- A robot checks its wire tip against a fixed pin on the column. This part holds the pin's arm to the column wall.
- Wall: flat, with two M8 threads 100 mm apart, one above the other. Datum is the point midway between them.
- Arm: a 25.4 mm square steel bar, 115 mm long, standing square on the part at the datum and joined for good.
- Pin: crosses the bar upright, 87 mm out, and reaches 55 mm below the bar's centre, in front of the lower screw. It must not sag or work loose.
- Load: a person's knock, 200 N at the bar's end, 23 N m.
- A hex key must reach both screws with the bar in place.
- Spatter and dust.
- Yearly need: 300.

The bar is steel and is welded on, so the plate is S235 too. Laser cutting gives the outline and a jig drills the two holes.

The plate is 40 × 128 mm with 3 mm corners. The 40 mm width leaves about 7 mm beside the bar for a fillet weld. The length leaves 14 mm from each screw's centre to the end, and about 31 mm between the bar and an M8 head, enough for the weld and a key. The pin hangs about 73 mm in front of the lower screw's head, so the 6 mm key goes in there by its short leg, about 38 mm; the long leg does not fit.

At 9.53 mm thick, one section has 40 × 9.53² / 6 = 605 mm³. Even if it took the whole 23 N m, the stress would be 38 MPa, so a knock does not bend it.

The holes are 9 mm for M8, so the plate can shift slightly when it is refitted. The pin's position has to be taught again after that, which is cheaper than dowelling the column wall.

The part in build123d (millimetres):

```python
"""Gauge plate."""

import math
from collections import namedtuple
from build123d import *

LEAD_IN = 0.5
SEAL_LEAD_IN, SEAL_ANGLE = 2, 30  # long, and degrees from the axis, where an O-ring goes into a bore
PLATE_10 = 9.53
PITCH = {3: 0.5, 4: 0.7, 5: 0.8, 6: 1, 8: 1.25, 10: 1.5, 12: 1.75, 16: 2}  # ISO 261
CLEAR = {3: 3.4, 4: 4.5, 5: 5.5, 6: 6.6, 8: 9, 10: 11, 12: 13.5, 16: 18}  # ISO 273
X, Y, Z = Vector(1, 0, 0), Vector(0, 1, 0), Vector(0, 0, 1)
ORIGIN = Vector(0, 0, 0)


def outline(corners):
    """A face in XY through corners (x, y) or (x, y, radius)."""
    points, runs = [Vector(c[0], c[1]) for c in corners], []
    for k, corner in enumerate(corners):
        at, radius = points[k], corner[2] if len(corner) > 2 else 0
        back, on = (points[k - 1] - at).normalized(), (points[(k + 1) % len(points)] - at).normalized()
        half = math.radians(back.get_angle(on)) / 2
        reach, bulge = radius / math.tan(half), radius / math.sin(half) - radius
        runs.append((at + back * reach, at + (back + on).normalized() * bulge, at + on * reach) if radius else (at,))
    edges = []
    for run, following in zip(runs, runs[1:] + runs[:1]):
        if len(run) == 3:
            edges.append(Edge.make_three_point_arc(*run))
        if (run[-1] - following[0]).length > 1e-6:
            edges.append(Edge.make_line(run[-1], following[0]))
    face = Face(Wire(edges))
    return face if face.normal_at().Z > 0 else outline(corners[::-1])


def oblong(x0, x1, y0, y1, radius=0):
    return [(x0, y0, radius), (x1, y0, radius), (x1, y1, radius), (x0, y1, radius)]


def prism(plane, corners, height):
    return Solid.extrude(plane * outline(corners), plane.z_dir * height)


def spun(profile, at=ORIGIN, way=Z):
    """A body of revolution from (radius, height) or (radius, height, fillet)."""
    return seat(at, way) * Solid.revolve(Plane.XZ * outline(profile), 360, Axis.Z)


def rod(at, way, d, length):
    return Solid.make_cylinder(d / 2, length, Plane(seat(at, way)))


def across(way):
    """The two axes that sizes on a face are given along."""
    if abs(way.Y) > 0.999:
        return X, Z
    return (Y, Z) if abs(way.X) > 0.999 else (Y.cross(way).normalized() * math.copysign(1, way.Z), Y)


def seat(at, way):
    return Plane(at, x_dir=across(way)[0], z_dir=way).location


Cut = namedtuple("Cut", "kind way spots size depth more")


def spots_of(spots):
    return [Vector(s) for s in (spots if isinstance(spots, list) else [spots])]


def lead_in(cut):
    """How much wider a bore's mouth is a side, and how long its lead-in."""
    return (SEAL_LEAD_IN * math.tan(math.radians(SEAL_ANGLE)), SEAL_LEAD_IN) if cut.kind == "seal bore" else (LEAD_IN, LEAD_IN)


def drilled(way, spots, d, depth):
    return Cut("drill", way, spots_of(spots), d, depth, None)


def tapped(way, spots, m, depth, pitch=None):
    return Cut("tap", way, spots_of(spots), m, depth, pitch or PITCH[m])


CUTTER_CORNER = 9.525  # of a 3/4 inch end mill
DRILL_POINT = math.tan(math.radians(20)) / 2  # height of a 140 degree point over its diameter
TAP_RUN_OUT = 2.5  # pitches that the drill goes past the thread
REAM_STOCK = 0.2


def cutters(cut):
    for spot in cut.spots:
        if cut.kind == "face" and isinstance(cut.size, tuple):
            w, h = cut.size
            yield prism(Plane(seat(spot, cut.way)), oblong(-w / 2, w / 2, -h / 2, h / 2, CUTTER_CORNER), cut.depth)
        elif cut.kind == "face":
            yield rod(spot, cut.way, cut.size, cut.depth)
        elif cut.kind in ("bore", "seal bore"):
            r, (wider, long) = cut.size / 2, lead_in(cut)
            yield spun([(0, 0), (r + wider, 0), (r, -long), (r, -cut.depth), (0, -cut.depth)], spot, cut.way)
        elif cut.kind in ("tap", "ream") and cut.more:
            less, further = (cut.more, TAP_RUN_OUT * cut.more) if cut.kind == "tap" else (REAM_STOCK, cut.more)
            r, core, end = cut.size / 2, round(cut.size - less, 1) / 2, -cut.depth - further
            yield spun([(0, 0), (r, 0), (r, -cut.depth), (core, -cut.depth), (core, end), (0, end - 2 * core * DRILL_POINT)], spot, cut.way)
        elif cut.kind == "drill" and cut.more:
            yield spun([(0, 0), (cut.size / 2, 0), (cut.size / 2, -cut.depth), (0, -cut.depth - cut.more)], spot, cut.way)
        else:
            yield rod(spot, -cut.way, cut.size, cut.depth)


def machined(blank, cuts):
    """The blank with its features cut."""
    with BuildPart() as piece:
        add(blank)
        if cuts:
            add([tool for cut in cuts.values() for tool in cutters(cut)], mode=Mode.SUBTRACT)
    return piece.part


class Sheet:
    """A blank in XY with its underside on z = 0. folds are (x, angle) along y, upward if positive, with an inner radius of `radius` thicknesses.
    x is measured along the underside through the sharp corners. holes (x, y, d) and windows are cut with the blank;
    drills (x, y, d) and taps (x, y, thread) follow in a jig."""

    def __init__(self, thickness, corners, holes=(), windows=(), drills=(), taps=(), folds=(), radius=1):
        self.radius, self.k = radius * thickness, 0.43 if radius > 1 else 0.38
        self.t, self.corners, self.holes, self.windows, self.drills, self.taps, self.folds = thickness, corners, holes, windows, drills, taps, folds

    def allowance(self, angle):
        return math.radians(abs(angle)) * (self.radius + self.k * self.t)

    def setback(self, angle):
        return (self.radius + self.t * (angle > 0)) * math.tan(math.radians(abs(angle)) / 2)

    def flat(self, x):
        return x - sum(2 * self.setback(angle) - self.allowance(angle) for at, angle in self.folds if at < x)

    def bend_lines(self):
        return [(self.flat(at) - self.setback(angle) + self.allowance(angle) / 2, angle) for at, angle in self.folds]

    def at(self, x, y, z=0):
        """Where a point of the blank lies once it is folded."""
        place, done = Location(), 0
        for fold, angle in self.folds:
            if fold < x:
                place, done = place * Pos(fold - done, 0, 0) * Rot(0, -angle, 0), fold
        return place * Pos(x - done, y, z)

    def legs(self):
        """The underside's plane of each flat leg."""
        return [Plane(self.at(x, 0)) for x in (min(c[0] for c in self.corners), *(fold + 1 for fold, _ in self.folds))]

    def blank(self):
        face, *windows = [outline([(self.flat(c[0]), *c[1:]) for c in corners]) for corners in (self.corners, *self.windows)]
        holes = [Face(Wire.make_circle(d / 2, Plane((self.flat(x), y, 0)))) for x, y, d in self.holes]
        return face.cut(*windows, *holes).faces()[0] if windows or holes else face

    def cuts(self):
        top = lambda x, y: (self.at(x, y).z_axis.direction, self.at(x, y, self.t).position)
        return {**{f"hole {k + 1}": drilled(*top(x, y), d, self.t) for k, (x, y, d) in enumerate(self.drills)},
                **{f"thread {k + 1}": tapped(*top(x, y), m, self.t + 2 * PITCH[m]) for k, (x, y, m) in enumerate(self.taps)}}


GAUGE_PLATE = Sheet(PLATE_10, oblong(-20, 20, -64, 64, 3), drills=[(0, z, CLEAR[8]) for z in (-50, 50)])
sheet = GAUGE_PLATE

blank, far = sheet.blank(), 2000
strip = lambda x0, x1: (blank & outline(oblong(x0, x1, -far, far))).faces()
place, start = Location(), -far
with BuildPart() as piece:
    for middle, angle in sheet.bend_lines():
        length = sheet.allowance(angle)
        begin = middle - length / 2
        add([place * Solid.extrude(leg, Z * sheet.t) for leg in strip(start, begin)])
        centre = Vector(begin, 0, sheet.t + sheet.radius if angle > 0 else -sheet.radius)
        for zone in strip(begin, begin + length):
            box = zone.bounding_box()
            edge = Plane.YZ.offset(begin) * outline(oblong(box.min.Y, box.max.Y, 0, sheet.t))
            add(place * Solid.revolve(edge, abs(angle), Axis(centre, -Y if angle > 0 else Y)))
        place, start = place * Pos(centre) * Rot(0, -angle, 0) * Pos(-centre - X * length), begin + length
    add([place * Solid.extrude(leg, Z * sheet.t) for leg in strip(start, far)])

result = machined(piece.part, sheet.cuts())
```
